This piece closes an 80 mm air cylinder, guides its rod and bolts a pallet stopper to the conveyor. Heights count from the tube's end face; ports face +Y.

- Tube: bore 80; 7 mm air passages at x = ±17.5, y = 50; M12 x 40 screws on a 77 mm square. O-rings seal the joint: 76.5 x 2 in the bore, 8 x 2 at each passage. The raised piston lands at -19, and its air enters at the bore wall there.
- Rod: 50 mm, in a pressed bush 55 x 40, with a lip seal 50 x 60.
- Conveyor: under the flange at 8, top face at 33, M12 bolts on a 110 mm square from either side.
- Two G1/4 fittings, 24 apart, at height 20.5.
- A 12 mm guide rod, 42.5 from the axis in any of four places, loaded with 460 N (1,235 N in a skewed stop), 51 above the top face.

A stop puts 3,000 N sideways on the rod head at 167. Air 1 MPa; 5,000 a year.

The hub round the bush is thick and must be tight at 1 MPa. Pressure die casting would leave pores there, so I choose gravity die casting in A356, heat-treated to T6 before machining, with spigot and bush seat turned in one chucking.

The flange is 138 mm square and 25 thick. Pockets 20 mm deep, with 2° of draft, lighten it from below and leave a 5 mm top. Metal stays round the bolts, the ports and the four guide rod seats. Each seat is bored 12 mm wide and 15 deep to take the rod's bending; the M8 x 1 thread below only holds it down. A skewed stop presses the seat's mouth with 1,235 / (12 x 15) x (4 + 6 x 51 / 15) = 167 MPa, and A356-T6 yields at about 185. A seat 11 mm deep would bear about 300 MPa, too much even for T6, and untreated A356 yields well below 167. I ask the guide rod's designer for a shank 74.5 mm long, 4 more than a seat of 11 mm would take, and for a stud of 5.5 mm instead of 8.5, to suit the 6 mm of thread that remain.

The spigot's last 5 mm narrow to 74 mm, so air can enter above the raised piston. Counterbores 6 mm deep on both faces let the M12 bolts come from either side. The cover screws sink 12.5 mm, below the top face. Fittings seal on bare spot faces of 20 mm.

CAD program (build123d, mm):

```python
"""Rod cover."""

from collections import namedtuple
from math import radians, tan
from build123d import *

Thread = namedtuple("Thread", "d pitch drill")
Tapping = namedtuple("Tapping", "thread depth drilled")
Groove = namedtuple("Groove", "d z width")
M8_FINE = Thread(8, 1, 7)
G_QUARTER = Thread(13.157, 1.337, 11.8)  # G1/4 to ISO 228, for the air fittings
DRILL_POINT = 140
ON_BASE = (Align.CENTER, Align.CENTER, Align.MIN)
BORE = 80
ROD_D = 50
TUBE_W = 98
TUBE_CIRCLE = 132
TUBE_SUNK, LOBE_FOOT, LOBE_R = 42.5, 28, 3
RIB_R = 0.5
PORT_FACE, PORT_BOSS_W, PORT_BOSS_FLARE = 60, 50, 2.5
PASSAGE_D, PASSAGE_X, PASSAGE_Y = 7, 17.5, 50
SCREW_PITCH = 77
FLANGE_W, FLANGE_T, FLANGE_R, FLANGE_EDGE_R, FLANGE_FOOT_R, NECK_H = 138, 25, 12, 1.5, 1, 8
COVER_H = NECK_H + FLANGE_T
DIE_DRAFT, CORE_DRAFT = 1, 2
POCKET_DEPTH, POCKET_RIM, POCKET_FOOT, POCKET_END, POCKET_R, POCKET_LEDGE = 20, 3.5, 26, 43, 2, 0.5
GUIDE_BOSS_R, EJECTOR_PITCH, EJECTOR_W, EJECTOR_H = 9.5, 31, 8, 3
MOUNT_PITCH, MOUNT_D, MOUNT_BORE_D, MOUNT_BORE_DEPTH = 110, 13, 20, 6  # for four M12 bolts, from either face
SCREW_CLEAR_D, SCREW_BORE_D, SCREW_BORE_DEPTH = 13, 19, 12.5
SPIGOT_L, SPIGOT_NOSE_L, SPIGOT_NOSE_D, SPIGOT_D = 19, 5, 74, BORE - 0.08
SPIGOT_OUTSIDE = [(SPIGOT_NOSE_D, -SPIGOT_L, 0.5), (SPIGOT_NOSE_D, SPIGOT_NOSE_L - SPIGOT_L), (SPIGOT_D, SPIGOT_NOSE_L - SPIGOT_L, 1), (SPIGOT_D, 0)]
GASKET_GROOVE = Groove(76.8, -10, 2.7)
BUSH_D = 55
BUSH_L = 40
ROD_CLEAR_D = 53
COVER_INSIDE = [(BUSH_D, -SPIGOT_L, 0.8), (BUSH_D, BUSH_L - SPIGOT_L), (ROD_CLEAR_D, BUSH_L - SPIGOT_L), (ROD_CLEAR_D, COVER_H)]
ROD_SEAL_GROOVE = Groove(60, 23, 7.5)
PORT_PITCH, PORT_Z, FLANGE_PORT = 24, NECK_H + FLANGE_T / 2, Tapping(G_QUARTER, 12, 18.5)
PORT_SEAT_D, PORT_SEAT_DEPTH, PORT_LEAD = 20, 1.5, 0.3  # bare spot face to ISO 16030, for a fitting's sealing ring
PORT_SEAT_Y = FLANGE_W / 2 - PORT_SEAT_DEPTH
RISER_DEPTH, RING_SEAT_D, RING_SEAT_DEPTH = 24, 12.5, 1.5
GUIDE_D = 12
GUIDE_AT = 42.5
GUIDE_SEAT_DEPTH = 15  # spreads the guide rod's bending, which A356 bears only as T6
GUIDE_LEAD = 0.3
GUIDE_HOLE = Tapping(M8_FINE, 21, 22.5)


def broken(contour, inside=False):
    """A turned contour as points (radius, z), with its chamfers cut."""
    corners = [Vector(d / 2, z) for d, z, *_ in contour]
    along_face = Vector(1 if inside else -1, 0)
    ring = [corners[0] + along_face, *corners, corners[-1] + along_face]
    points = []
    for before, corner, after, (_, _, *size) in zip(ring, ring[1:], ring[2:], contour):
        points += [corner + (other - corner).normalized() * size[0] for other in (before, after)] if size else [corner]
    return [(p.X, p.Y) for p in points]


def half_section(outside, inside=None):
    """The sketch that a turned piece is revolved from; a bore may be blind."""
    outer, inner = broken(outside), broken(inside, True) if inside else []
    low, high = outer[0][1], outer[-1][1]
    if not inner:
        inner = [(0, low), (0, high)]
    if inner[0][1] > low:
        inner = [(0, low), (0, inner[0][1]), *inner]
    if inner[-1][1] < high:
        inner = [*inner, (0, inner[-1][1]), (0, high)]
    with BuildSketch(Plane.XZ) as section:
        Polygon(*outer, *inner[::-1], align=None)
    return section.sketch


def groove_section(groove, from_d):
    """The sketch of a groove that is cut in from the diameter from_d."""
    with BuildSketch(Plane.XZ) as section:
        with Locations(((groove.d + from_d) / 4, middle(groove))):
            Rectangle(abs(from_d - groove.d) / 2, groove.width)
    return section.sketch


def middle(groove):
    return groove.z + groove.width / 2


def rounded(corners):
    """A flat outline through corners (u, v, radius)."""
    turning = sum(a[0] * b[1] - a[1] * b[0] for a, b in zip(corners, corners[1:] + corners[:1]))
    with BuildSketch() as outline:
        Polygon(*[c[:2] for c in (corners if turning > 0 else corners[::-1])], align=None)
        for u, v, radius in corners:
            if radius:
                fillet(outline.vertices().sort_by_distance((u, v, 0))[0], radius)
    return outline.sketch


def point_length(d):
    return d / 2 / tan(radians(DRILL_POINT / 2))


def drilling(d, depth):
    """A drilled hole with its point, from z = 0 down."""
    side = [(0, 0, 0), (d / 2, 0, 0), (d / 2, 0, -depth), (0, 0, -depth - point_length(d))]
    return Solid.revolve(Face(Wire.make_polygon(side)), 360, Axis.Z)


def tapping(hole):
    """A blind tapped hole, from z = 0 down."""
    return drilling(hole.thread.drill, hole.drilled) + Solid.make_cylinder(hole.thread.d / 2, hole.depth, Plane.XY.offset(-hole.depth))


def body_outline():
    """Four screw lobes, three sunk faces and the port boss: common to the tube and the cover's neck."""
    half = TUBE_W / 2
    crest = LOBE_FOOT + half - TUBE_SUNK
    side = [(LOBE_FOOT, -TUBE_SUNK), (crest, -half), (half, -half), (half, -crest), (TUBE_SUNK, -LOBE_FOOT), (TUBE_SUNK, LOBE_FOOT),
            (half, crest), (half, half), (PORT_BOSS_W / 2 + PORT_BOSS_FLARE, half), (PORT_BOSS_W / 2, PORT_FACE)]
    with BuildSketch() as outline:
        Polygon(*side, *[(-x, y) for x, y in side[::-1]], align=None)
        Circle(TUBE_CIRCLE / 2, mode=Mode.INTERSECT)
        feet = [v.center() for v in outline.vertices().sort_by_distance((0, 0, 0))[:6]]
        fillet(outline.vertices().sort_by_distance((0, 0, 0))[6:], LOBE_R)
        fillet([outline.vertices().sort_by_distance(foot)[0] for foot in feet], 2 * RIB_R)
    return outline.sketch


def flange_blank():
    with BuildPart() as flange:
        with BuildSketch(Plane.XY.offset(NECK_H)):
            RectangleRounded(FLANGE_W, FLANGE_W, FLANGE_R)
        extrude(amount=FLANGE_T, taper=DIE_DRAFT)
        fillet(flange.edges().group_by(Axis.Z)[-1], FLANGE_EDGE_R)
        fillet(flange.edges().group_by(Axis.Z)[0], FLANGE_FOOT_R)
    return flange.part


def pocket(corners, depth=POCKET_DEPTH, floor_r=POCKET_R / 2):
    """A cast pocket, from z = 0 up."""
    outline = rounded(corners)
    with BuildPart() as room:
        extrude(outline, depth)
        draft(room.faces().sort_by(Axis.Z)[1:-1], Plane.XY, CORE_DRAFT)
        fillet(room.edges().group_by(Axis.Z)[-1], floor_r)
    return room.part


def flange_pockets():
    """Three long pockets under the flange, each round a guide rod boss and three ejector bosses, and two small ones beside the ports."""
    rim, inner, lobe = FLANGE_W / 2 - POCKET_RIM, TUBE_SUNK + POCKET_LEDGE, TUBE_W / 2 + POCKET_LEDGE
    half = [(GUIDE_BOSS_R - 1, GUIDE_AT + GUIDE_BOSS_R, GUIDE_D / 2), (GUIDE_BOSS_R, inner, POCKET_R), (POCKET_FOOT, inner, POCKET_R), (POCKET_END, rim, POCKET_R)]
    ejectors = [(u + side * width, v, radius) for u in (EJECTOR_PITCH, 0, -EJECTOR_PITCH)
                for side, width, v, radius in ((1, EJECTOR_W / 2, rim, POCKET_R), (1, POCKET_R, rim - EJECTOR_H, POCKET_R),
                                               (-1, POCKET_R, rim - EJECTOR_H, POCKET_R), (-1, EJECTOR_W / 2, rim, POCKET_R))]
    long = pocket([*half, *ejectors, *[(-u, v, radius) for u, v, radius in half[::-1]]])
    port_wall = PORT_BOSS_W / 2 + POCKET_RIM
    small = [pocket([(side * u, v, POCKET_R) for u, v in ((port_wall, lobe), (POCKET_END - 2, lobe), (POCKET_END - 2, rim), (port_wall, rim))]) for side in (-1, 1)]
    with BuildPart() as pockets:
        with Locations((0, 0, NECK_H)):
            add(small)
            with PolarLocations(0, 3, start_angle=90, angular_range=270):
                add(long)
    return pockets.part


def cover_casting(stock=0):
    """Flange and neck as they leave the die; stock is left on the joint face."""
    flange, pockets = flange_blank(), flange_pockets()
    neck = Plane.XY.offset(NECK_H) * offset(body_outline(), NECK_H * tan(radians(CORE_DRAFT))).face()
    with BuildPart() as casting:
        add(flange)
        extrude(-neck, NECK_H + stock, taper=CORE_DRAFT)
        add(pockets, mode=Mode.SUBTRACT)
    return casting.part


casting = cover_casting()
with BuildPart() as cover:
    add(casting)
    revolve(half_section(SPIGOT_OUTSIDE))
    revolve(groove_section(GASKET_GROOVE, BORE), mode=Mode.SUBTRACT)
    with BuildSketch(Plane.XZ):
        Polygon((0, COVER_H), (0, -SPIGOT_L), *broken(COVER_INSIDE, True), align=None)
    revolve(mode=Mode.SUBTRACT)
    revolve(groove_section(ROD_SEAL_GROOVE, ROD_D), mode=Mode.SUBTRACT)
    with Locations((0, 0, COVER_H)):
        with GridLocations(MOUNT_PITCH, MOUNT_PITCH, 2, 2):
            CounterBoreHole(MOUNT_D / 2, MOUNT_BORE_D / 2, MOUNT_BORE_DEPTH)
        with GridLocations(SCREW_PITCH, SCREW_PITCH, 2, 2):
            CounterBoreHole(SCREW_CLEAR_D / 2, SCREW_BORE_D / 2, SCREW_BORE_DEPTH)
        with PolarLocations(GUIDE_AT, 4):  # one guide rod seat for each way that the head can face
            CounterSinkHole(GUIDE_D / 2, GUIDE_D / 2 + GUIDE_LEAD, GUIDE_SEAT_DEPTH, counter_sink_angle=90)
            add(tapping(GUIDE_HOLE), mode=Mode.SUBTRACT)
    with Locations((0, 0, NECK_H)), GridLocations(MOUNT_PITCH, MOUNT_PITCH, 2, 2):
        Cylinder(MOUNT_BORE_D / 2, MOUNT_BORE_DEPTH, align=ON_BASE, mode=Mode.SUBTRACT)
    with Locations(Pos(0, PASSAGE_Y) * Rot(180, 0, 0)), GridLocations(2 * PASSAGE_X, 0, 2, 1):
        Hole(RING_SEAT_D / 2, RING_SEAT_DEPTH)
        add(drilling(PASSAGE_D, RISER_DEPTH), mode=Mode.SUBTRACT)
    with Locations(Pos(0, PORT_SEAT_Y, PORT_Z) * Rot(-90, 0, 0)), GridLocations(PORT_PITCH, 0, 2, 1):
        Cylinder(PORT_SEAT_D / 2, PORT_SEAT_DEPTH, align=ON_BASE, mode=Mode.SUBTRACT)
        Cone(G_QUARTER.d / 2, G_QUARTER.d / 2 + PORT_LEAD, PORT_LEAD, align=(Align.CENTER, Align.CENTER, Align.MAX), mode=Mode.SUBTRACT)
        add(tapping(FLANGE_PORT), mode=Mode.SUBTRACT)

result = cover.part
```
